- Seals two leads where they leave a motor through its wall, and holds them against a pull.
- Datum: the brush plate's back, z = 0, z rearward; x outward from the motor axis.
- Tube wall: x = 19 to 21, with a notch 7 mm wide from z = -2.2 back to the tube's end at z = 4.5. The rear shield closes it there.
- The plate's nose, 6.8 mm wide, fills the notch in front of z = 0.
- Inside the tube the shield leaves a gap 9.6 mm wide, from z = 0 to 4.1.
- Leads: two, 1.5 mm across, 2.4 mm apart, at z = 2. A cable tie round them bears on this piece's inner end at x = 16.8.
- Outside, up to x = 30 is free, but the leads must bend aside there.
- Dust to IP50, a warm motor, some grease.
- Needed: 20,000 a year.

The opening is 7 by 4.5 mm, and its edges belong to three different pieces. Only something soft closes it reliably. NBR stands warmth and grease. It is moulded, with a slide for the two lead holes.

The waist is 7.9 mm wide and 5.4 mm high, so it is squeezed by 0.9 mm both ways when the shield goes on. Its first millimetre tapers from the nose's 6.8 mm, which lets it start into the notch.

Inside the tube the body widens to 9.6 mm. That is 1.3 mm more than the notch on each side, so a pull on the leads goes through the cable tie into this block and on to the tube's bore.

Outside, a lip 1.2 mm thick covers the whole notch, also the slit beside the nose. The lead holes are 1.3 mm for 1.5 mm leads, tight enough to seal.

CAD program (build123d, mm):

```python
"""Lead grommet. Its waist is squeezed by the notch's flanks, and between the plate's nose and the rear shield; +x is outward.

The lip covers the whole notch, and the two tight holes grip the leads."""

from build123d import *

BODY_D = 42
STOCK = 0.4
REAR_SPIGOT_L = 4.5
TUBE_BORE = 38
NOSE_W = 6.8
NOTCH_W = 7
GAP_W = 9.6
GROMMET_IN, GROMMET_LIP, GROMMET_FLAP, GROMMET_RAMP, SQUEEZE, LEAD_HOLE = 16.8, 1.2, 3.2, 1, 0.9, 1.3
LEAD_PITCH = 2.4
LEAD_Z = 2
BASE = (Align.CENTER, Align.CENTER, Align.MIN)
OUTWARD = (Align.MIN, Align.CENTER)


def outline(plane, *corners):
    """A closed sketch on the plane: corners as (u, v) or (u, v, fillet radius)."""
    with BuildSketch(plane) as sketch:
        with BuildLine():
            Polyline([c[:2] for c in corners], close=True)
        make_face()
        for u, v, radius in (c for c in corners if len(c) == 3):
            fillet(sketch.vertices().sort_by_distance((u, v))[0], radius)
    return sketch.sketch


bore, outside = TUBE_BORE / 2 - 0.05, BODY_D / 2
waist, height, block = (NOTCH_W + SQUEEZE) / 2, REAR_SPIGOT_L + SQUEEZE, REAR_SPIGOT_L - STOCK
with BuildPart() as grommet:
    extrude(outline(Plane.YZ.offset(GROMMET_IN), (NOSE_W / 2, 0), (waist, GROMMET_RAMP), (waist, height), (-waist, height),
                    (-waist, GROMMET_RAMP), (-NOSE_W / 2, 0)), outside - GROMMET_IN, dir=(1, 0, 0))
    Cylinder(bore, height, align=BASE, mode=Mode.SUBTRACT)
    with BuildSketch():
        with Locations((GROMMET_IN, 0)):
            Rectangle(outside - GROMMET_IN, GAP_W, align=OUTWARD)
        Circle(bore, mode=Mode.INTERSECT)
    extrude(amount=block)
    with BuildSketch(Plane.XY.offset(-GROMMET_FLAP)):
        with Locations((outside, 0)):
            RectangleRounded(2 * GROMMET_LIP, GAP_W, GROMMET_LIP / 2)
        Circle(outside, mode=Mode.SUBTRACT)
    extrude(amount=GROMMET_FLAP + height)
    with Locations(Plane.YZ):
        with Locations((0, LEAD_Z)):
            with GridLocations(LEAD_PITCH, 0, 2, 1):
                Hole(LEAD_HOLE / 2, BODY_D)

result = grommet.part
```
